The saddle of a 500 kg jack stands on a steel plate, which sits on the ram through a welded socket. The plate by itself is too weak between the socket and the hinge. This part reinforces it from below.

Datum: the ram's axis and the plate's underside. "Front" is away from the hinge.

- Plate: S355, 6 mm thick, from 74 mm behind the axis to 45 in front, 90 mm wide.
- Socket: 40 mm tube, its end up against the plate's underside.
- Hinge uprights: on top of the plate, centred 58 mm behind the axis. Together they press down with up to 7.45 kN at 150% load.
- Two arms, 13 to 21 mm either side of the middle, grip the plate from the front. Their lower jaws reach back to the socket, 6 mm below the datum; ahead of 28.3 mm they fill that gap.
- Joined for life; 3,000 a year.

At the socket's edge, 20 mm behind the axis, the uprights bend the plate with 7,450 x 38 = 283 Nm. Alone, its section modulus of 540 mm³ gives 524 MPa, well over the 355 of its steel. A second layer, 60 x 6 mm and welded on, raises the modulus to about 1,590 mm³, and the stress falls to 178 MPa.

So the pad is a flat piece of the same S355, laser-cut and deburred, then welded and powder-coated with the saddle. Its 6 mm thickness fills the arms' gap exactly.

It runs from 68 mm behind the axis, past the uprights' middle, to 28 mm in front, where the arms begin. Being smaller than the plate, it leaves a ledge of 6 mm at the back and 15 at the sides for fillet welds.

The socket passes through a 40.3 mm hole and is welded to the pad. The corners are rounded to 5 mm.

CAD program (FreeCAD, mm):

```python
"""Base pad. The ram's axis is at x = y = 0, and the front is toward +x.

z = 0 is the pad's underside; its top, at z = 6, lies on the plate's underside.
"""

import FreeCAD as App
import Part
from FreeCAD import Vector

PLAY = 0.3  # of the socket in the pad's hole, on diameter
SOCKET_D = 40
PLATE_T = 6
PAD_LEFT, PAD_RIGHT, PAD_W = -68, 28, 60  # doubler under the base plate

pad = Part.makeBox(
    PAD_RIGHT - PAD_LEFT, PAD_W, PLATE_T, Vector(PAD_LEFT, -PAD_W / 2, 0)
)
upright = [
    e
    for e in pad.Edges
    if abs(e.Vertexes[0].Z - e.Vertexes[1].Z) > PLATE_T / 2
]
pad = pad.makeFillet(5, upright)
pad = pad.cut(Part.makeCylinder((SOCKET_D + PLAY) / 2, PLATE_T))

result = pad
Part.show(result)
```
